- Lifts one corner of a pocket quadcopter, turning anticlockwise seen from above. Two per craft, 100,000 a year.
- Shaft: 1.4 mm spigot with a flat 0.5 mm from its axis, from z = 15 to 19.1 (z up from the belly). The user changes the propeller by hand, without tools.
- Duty: about 40 g of lift in hover, 0.6 N and 4.8 mN·m at peak, up to 24,000 rpm.
- Below: arm top at z = 13.8, with a collar up to z = 14.6 within 2.5 mm of the axis.
- Around: a guard whose inner edge is 44 mm from the axis. It also reaches under the blades: its saddle on the arm stands up to z = 14.4, 6 to 9 mm from the axis, and its two side spokes rise to about z = 15.3 below the tips.
- Stowed: the propeller lies along its arm under a cover edge at z = 21. The next propeller, its mirror image, lies beside it with its axis 10.8 mm away.
- It hits walls and grass.

Stowing sets the blade's width. The edges that face the next propeller reach 5.2 mm from the axis at most, so two of them take 10.4 of the 10.8 mm. The diameter is 75 mm, which leaves 6.5 mm to the guard's arc. Below, the blades clear its saddle by about 1.5 mm and its side spokes by about 1.8 mm.

Two blades, not more, let it lie along the arm. They stand at about 25° near the hub and 17° at the tip, and thin from 1.1 to 0.7 mm, with blunt 0.5 mm edges. Unfilled PA6 is tough enough to give way in a knock. At 24,000 rpm a 0.25 g blade pulls with about 30 N, or 7.5 MPa on the 4 mm² where it leaves the hub.

The hub is 4 mm across and ends at z = 20.5, under the cover's edge. Its bore is 0.06 mm tight on the spigot, which carries the lift, and the flat carries the torque. A new propeller may grip too hard for fingers, and the nylon relaxes with time, so the grip must be tested new and old. The mould is fed at the hub so that both blades fill alike.

CAD program (build123d, mm):

```python
"""Propeller CCW."""

import functools
from math import radians, tan
from build123d import *

SLOT_Z = 21
ARM_W = 10.2
SHAFT_Z0 = 4.6
SHAFT_L = 14.5
SPIGOT_D, SPIGOT_FLAT, PROPELLER_PRESS = 1.4, 0.5, 0.06  # the shaft's top: its flat drives the propeller, and the press fit carries its lift
HUB_D, HUB_Z0, HUB_Z1, HUB_MID_Z = 4, 15, 20.5, 18.3
DIMPLE_D, DIMPLE_Z = 1.3, 20.25
BLADE = [(0.8, 1.4, 18.5, -1.4, 18.1, 1.3, 0), (4.9, 3.7, 19.9, -2.9, 16.9, 1.1, 0.3), (9, 4.6, 20.2, -4.2, 16.0, 1.0, 0.6),
         (13.1, 4.7, 20.2, -5.2, 15.6, 0.9, 0.7), (17.2, 4.7, 20.2, -5.2, 15.7, 0.9, 0.7), (21.3, 4.7, 20.1, -4.7, 16.1, 0.8, 0.7),
         (25.4, 4.7, 20.1, -4.1, 16.5, 0.8, 0.6), (29.5, 4.7, 20.0, -3.5, 16.9, 0.8, 0.5), (33.6, 4.6, 19.9, -2.9, 17.3, 0.7, 0.4),
         (37.7, 4.5, 19.8, -2.3, 17.7, 0.7, 0.3)]
PROPELLER_R, BLADE_TIP_R = 37.5, 1.5
BLADE_EDGE = 0.5  # blunt edges
CUT = Mode.SUBTRACT


def plan(points, radius=0):
    """A polygon as a sketch, with its corners rounded if a radius is given."""
    area = sum(a[0] * b[1] - a[1] * b[0] for a, b in zip(points, [*points[1:], points[0]]))
    with BuildSketch() as sketch:
        Polygon(*(points if area > 0 else points[::-1]), align=None)
        if radius:
            fillet(sketch.vertices(), radius)
    return sketch.sketch


def oblong(x0, x1, y0, y1, radius=0):
    return plan([(x0, y0), (x1, y0), (x1, y1), (x0, y1)], radius)


def pad(sketch, z0, z1, draft=0, mode=Mode.ADD):
    """Extrudes a sketch from z0 to z1; it narrows on the way by the draft."""
    with BuildPart() as prism:
        extrude([f if f.normal_at().Z > 0 else -f for f in sketch.faces()], amount=abs(z1 - z0), taper=draft)
        if prism.part.center().Z * (z1 - z0) < 0:
            mirror(about=Plane.XY, mode=Mode.REPLACE)
    return add(prism.part.moved(Location((0, 0, z0))), mode=mode)


def turned(profile, at=(0, 0), mode=Mode.ADD):
    """Revolves a profile of (radius, z) about an upright axis."""
    place = Plane(origin=(*at, 0), x_dir=(1, 0, 0), z_dir=(0, -1, 0))
    return revolve(plan(profile).moved(place.location), Axis((*at, 0), (0, 0, 1)), mode=mode)


def bore(at, d, z0, z1, draft=0, lead=0, mode=CUT):
    """A hole from its mouth at z0, with a lead-in chamfer there."""
    way, end = (1 if z1 > z0 else -1), d / 2 - abs(z1 - z0) * tan(radians(draft))
    mouth = [(d / 2 + lead, z0), (d / 2, z0 + way * lead)] if lead else [(d / 2, z0)]
    return turned([(0, z0), *mouth, (end, z1), (0, z1)], at, mode)


def along_y(sketch, y0, y1, mode=Mode.ADD):
    """Extrudes a sketch of (x, z) from y0 to y1."""
    return extrude(sketch.moved(Plane.XZ.offset(-min(y0, y1)).location), amount=abs(y1 - y0), dir=(0, 1, 0), mode=mode)


def camber_line(row, lift=0):
    """Five points (y, z) from the trailing to the leading edge; lift is 1 for the upper face and -1 for the lower."""
    _, y1, z1, y0, z0, thick, camber = row
    points = []
    for u in (0, 0.25, 0.5, 0.75, 1):
        bulge = 4 * u * (1 - u)
        points.append((y0 + u * (y1 - y0), z0 + u * (z1 - z0) + camber * bulge + lift * (BLADE_EDGE + (thick - BLADE_EDGE) * bulge) / 2))
    return points


@functools.cache
def make_propeller_ccw():
    with BuildPart() as blade:
        for row in BLADE:
            with BuildSketch(Plane.YZ.offset(row[0])):
                with BuildLine():
                    upper, lower = camber_line(row, 1), camber_line(row, -1)
                    Spline(*upper)
                    Line(upper[-1], lower[-1])
                    Spline(*lower[::-1])
                    Line(lower[0], upper[0])
                make_face()
        loft()
        _, lead, _, trail, *_ = BLADE[-1]
        with BuildSketch() as beyond_tip:
            add(oblong(PROPELLER_R - BLADE_TIP_R - 1, PROPELLER_R + 1, -ARM_W, ARM_W))
            add(oblong(0, PROPELLER_R, trail - 0.5, lead + 0.25, BLADE_TIP_R), mode=CUT)
        pad(beyond_tip.sketch, HUB_Z0, SLOT_Z, mode=CUT)
    with BuildPart() as propeller:
        r = HUB_D / 2
        turned([(0, HUB_Z0), (r - 0.15, HUB_Z0), (r, HUB_MID_Z - 1), (r, HUB_Z1), (0, HUB_Z1)])
        fillet(propeller.edges().group_by(Axis.Z)[-1], 1.3)
        with PolarLocations(0, 2):
            add(blade.part)
        bore((0, 0), SPIGOT_D - PROPELLER_PRESS, HUB_Z0, SHAFT_Z0 + SHAFT_L, lead=0.2)
        along_y(plan([(SPIGOT_FLAT, HUB_Z0 + 0.8), (SPIGOT_FLAT + 0.3, HUB_Z0 + 0.3), (SPIGOT_FLAT + 0.3, HUB_Z1 - 1), (SPIGOT_FLAT, HUB_Z1 - 1)]), -0.6, 0.6)
        bore((0, 0), DIMPLE_D, HUB_Z1, DIMPLE_Z, 10)
    return propeller.part


result = make_propeller_ccw()
```
